- End wall of a small single-acting air cylinder, with its only air inlet and its return stops.
- Position 0 is the barrel's rear face; plus is backward. Heights are from the axis.
- Barrel: 37 mm square with 2 mm corner cuts, bore 33 H8, sealed by a 30 × 1.5 O-ring.
- The returning piston stops with its flat rear face at −8 mm, on two urethane pads 8 mm in diameter and 5 mm thick.
- Four M5 tie screws on a 28.5 mm square, with 8.8 mm washers, clamp it.
- The inlet fitting has an R 1/8 thread 6 mm long and a hexagon 10 mm across flats.
- An M4 screw, set from outside, limits the piston's return. Its sealing washer is 9 mm across.
- At 0.5 MPa the air pushes backward with 428 N.
- 300 a year are built.

Fitting, stop screw and four screw heads have to share a 37 mm face. The inlet goes 3 mm above the axis and the stop screw 10 mm below it. That leaves about 2.7 mm between the fitting's hexagon corners and the sealing washer.

The cap is turned from 6061, milled and black anodised. It is 8 mm thick, with a 5 mm spigot that holds the O-ring. The Rp 1/8 thread is 7.5 mm deep, so the taper fitting can wedge before it runs out of thread.

The corners are milled down to ears 3 mm thick, which sinks the screw heads by 5 mm. In the spigot's face, two recesses 2 mm deep hold the pads 10 mm either side of the axis. The pads stand 3 mm proud and meet the piston squarely. The recesses are 7.6 mm wide, so they grip the pads.

The model, in FreeCAD:

```python
"""Rear cap."""

import FreeCAD as App
import Part
from FreeCAD import Vector

M4, M5, M6, R_1_8 = 4, 5, 6, 9.728
TAP_DRILL = {M4: 3.3, M5: 4.2, M6: 5, R_1_8: 8.6}
CLEARANCE = {M4: 4.5, M5: 5.5}
LEAD_IN = 0.5
BODY, BODY_CHAMFER = 37, 2
TIE_PITCH = 28.5
TIE_POINTS = [(u * TIE_PITCH / 2, v * TIE_PITCH / 2) for u, v in ((1, 1), (-1, 1), (-1, -1), (1, -1))]
CAP_T = 8
CAP_EAR_T, CAP_RECESS_R = 3, 5.2
PORT_H, STOP_H = 3, -10
BORE = 33
SPIGOT_D = BORE - 0.06
SEAL_SPIGOT_L = 5
BARREL_GROOVE_D = 30.6
BARREL_GROOVE_W = 2
BARREL_GROOVE_AT = 1.5
PAD_RECESS_D = 7.6
PAD_RECESS = 2
PAD_PITCH = 20
PORT_THREAD = 7.5
STOP_THREAD = 8


def body_section():
    """The square with cut corners that barrel and cap share."""
    a = BODY / 2
    b = a - BODY_CHAMFER
    points = [(a, -b), (a, b), (b, a), (-b, a), (-a, b), (-a, -b), (-b, -a), (b, -a), (a, -b)]
    return Part.Face(Part.makePolygon([Vector(x, y, 0) for x, y in points]))


def groove(radius, root_d, start, width):
    """A ring that cuts a groove in a diameter, toward +z."""
    base = Vector(0, 0, start)
    return Part.makeCylinder(radius + 1, width, base).cut(Part.makeCylinder(root_d / 2, width, base))


def sealed_spigot():
    """A spigot below z = 0, grooved for a barrel ring."""
    r, tip = SPIGOT_D / 2, -SEAL_SPIGOT_L
    spigot = Part.makeCone(r - LEAD_IN, r, LEAD_IN, Vector(0, 0, tip))
    spigot = spigot.fuse(Part.makeCylinder(r, SEAL_SPIGOT_L - LEAD_IN, Vector(0, 0, tip + LEAD_IN)))
    return spigot.cut(groove(r, BARREL_GROOVE_D, tip + BARREL_GROOVE_AT, BARREL_GROOVE_W))


def through_hole(radius, x, y):
    """A cylinder that runs out of both ends of the cap."""
    return Part.makeCylinder(radius, CAP_T + SEAL_SPIGOT_L + 2, Vector(x, y, -SEAL_SPIGOT_L - 1))


cap = body_section().extrude(Vector(0, 0, CAP_T))
cap = cap.fuse(sealed_spigot()).removeSplitter()

# corners recessed for the screw heads
side = BODY / 2
pitch = TIE_PITCH - 2 * CAP_RECESS_R + side
recess = Part.makeBox(side, side, CAP_T, Vector(-side / 2, -side / 2, CAP_EAR_T))
recess = recess.makeFillet(CAP_RECESS_R, [e for e in recess.Edges if e.BoundBox.ZLength > CAP_T / 2])
cap = cap.cut([recess.translated(Vector(x, y, 0))
               for x in (-pitch / 2, pitch / 2) for y in (-pitch / 2, pitch / 2)]).removeSplitter()
cap = cap.makeChamfer(LEAD_IN, [e for e in cap.Edges if abs(e.CenterOfMass.z - CAP_T) < 1e-4])

cuts = [through_hole(CLEARANCE[M5] / 2, x, y) for x, y in TIE_POINTS]

# air port Rp 1/8
cuts.append(through_hole(TAP_DRILL[R_1_8] / 2, 0, PORT_H))
cuts.append(Part.makeCylinder(R_1_8 / 2, PORT_THREAD, Vector(0, PORT_H, CAP_T - PORT_THREAD)))

cuts.append(through_hole(M4 / 2, 0, STOP_H))
cuts.append(Part.makeCylinder(CLEARANCE[M4] / 2, CAP_T, Vector(0, STOP_H, -STOP_THREAD)))

for x in (-PAD_PITCH / 2, PAD_PITCH / 2):
    cuts.append(Part.makeCylinder(PAD_RECESS_D / 2, PAD_RECESS, Vector(x, 0, -SEAL_SPIGOT_L)))

for tool in cuts:
    cap = cap.cut(tool)

result = cap.removeSplitter()
Part.show(result)
```
